Two split clamps hold each motor of a hexacopter on its arm, a carbon tube 25 mm in diameter with a 1 mm wall. This is the upper half of one clamp. Datum: the tube's axis at mid-clamp, y across, z up.

- The motor plate, 3 mm thick, lies on it at z = 18 and is held by M3 × 8 screws at y = −16, 0 and 16. It must come off without loosening the tube.
- Two M3 screws at y = ±16 come up from the lower half, with their tips at z = 9. Each pulls 1 kN.
- The tube may be 0.1 mm under size and must still be gripped. It may not be drilled or touched by a screw.
- Motor thrust is up to 44 N, shared by two clamps.
- Motor screw heads leave 8 mm of room along the tube.
- 1,800 a year.

The two jobs, holding the plate and squeezing the tube, need separate threads in very little width. Aluminium 6061-T6 takes them well, and the part is milled and anodised.

It is 7 mm thick, 39 mm wide and 17.8 mm high. The lower face stops 0.2 mm above the tube's axis, so a gap stays between the halves and the screws always load the tube. The pressure is 2,000 N / (25 × 7 mm) = 11 MPa on the carbon; crushing still has to be tested.

Each outer hole is tapped from both ends: 6.5 mm deep from above for the plate, and 10.5 mm from below for the clamping screw. The plate screw can therefore come out while the other stays tight.

The middle thread runs through the 5.5 mm above the tube. An M3 × 8 screw uses 5 mm of it and ends 0.5 mm short of the carbon.

The part in CadQuery (millimetres):

```python
"""Tip clamp. The upper half: each outer hole is tapped from above for the motor plate, and from below for the screw that squeezes the tube."""

import cadquery as cq

MOUNT_GAP = 36  # between the plates of a motor mount: leaves 5.5 over the tube for a motor's M4 cap head and washer
M3 = 3
M3_CORE = 2.5
MOUTH_D = 3.6  # the countersunk lead-in of a screw's hole in metal
CLAMP_SCREWS_ACROSS = 32
TUBE_D = 25
TIP_CLAMP_T = 7
TIP_CHAMFER = 0.5
SPLIT = 0.4  # left between two halves, so that their screws squeeze even a tube that is 0.1 under size
PLATE_THREAD_L, CLAMP_THREAD_L = 6.5, 10.5  # in the upper half, from above and from below
MOUNT_W = 39
TIP_SCREW_YS = (-CLAMP_SCREWS_ACROSS / 2, CLAMP_SCREWS_ACROSS / 2)


def tip_clamp_outline():
    height = (MOUNT_GAP - SPLIT) / 2
    return (
        cq.Sketch()
        .push([(0, SPLIT / 2 + height / 2)])
        .rect(MOUNT_W, height)
        .reset()
        .circle(TUBE_D / 2, mode="s")
        .reset()
        .vertices("<Y")
        .chamfer(TIP_CHAMFER)
        .reset()
    )


def tip_half(screw_hole_d):
    """Half a tip clamp; the tube lies along z, and the plate on the side of +y. The thread in its middle ends at the seat."""
    return (
        cq.Workplane("XY")
        .placeSketch(tip_clamp_outline())
        .extrude(TIP_CLAMP_T / 2, both=True)
        .copyWorkplane(cq.Workplane("ZX", origin=(0, MOUNT_GAP / 2, 0)))
        .pushPoints([(0, 0)])
        .cskHole(M3, MOUTH_D, 90, MOUNT_GAP / 2)
        .pushPoints([(0, y) for y in TIP_SCREW_YS])
        .cskHole(screw_hole_d, MOUTH_D, 90, MOUNT_GAP / 2)
    )


result = (
    tip_half(M3_CORE)
    .copyWorkplane(cq.Workplane("ZX", origin=(0, MOUNT_GAP / 2, 0)))
    .pushPoints([(0, y) for y in TIP_SCREW_YS])
    .cskHole(M3, MOUTH_D, 90, PLATE_THREAD_L)
    .copyWorkplane(cq.Workplane("XZ", origin=(0, SPLIT / 2, 0)))
    .pushPoints([(y, 0) for y in TIP_SCREW_YS])
    .cskHole(M3, MOUTH_D, 90, CLAMP_THREAD_L)
)
```
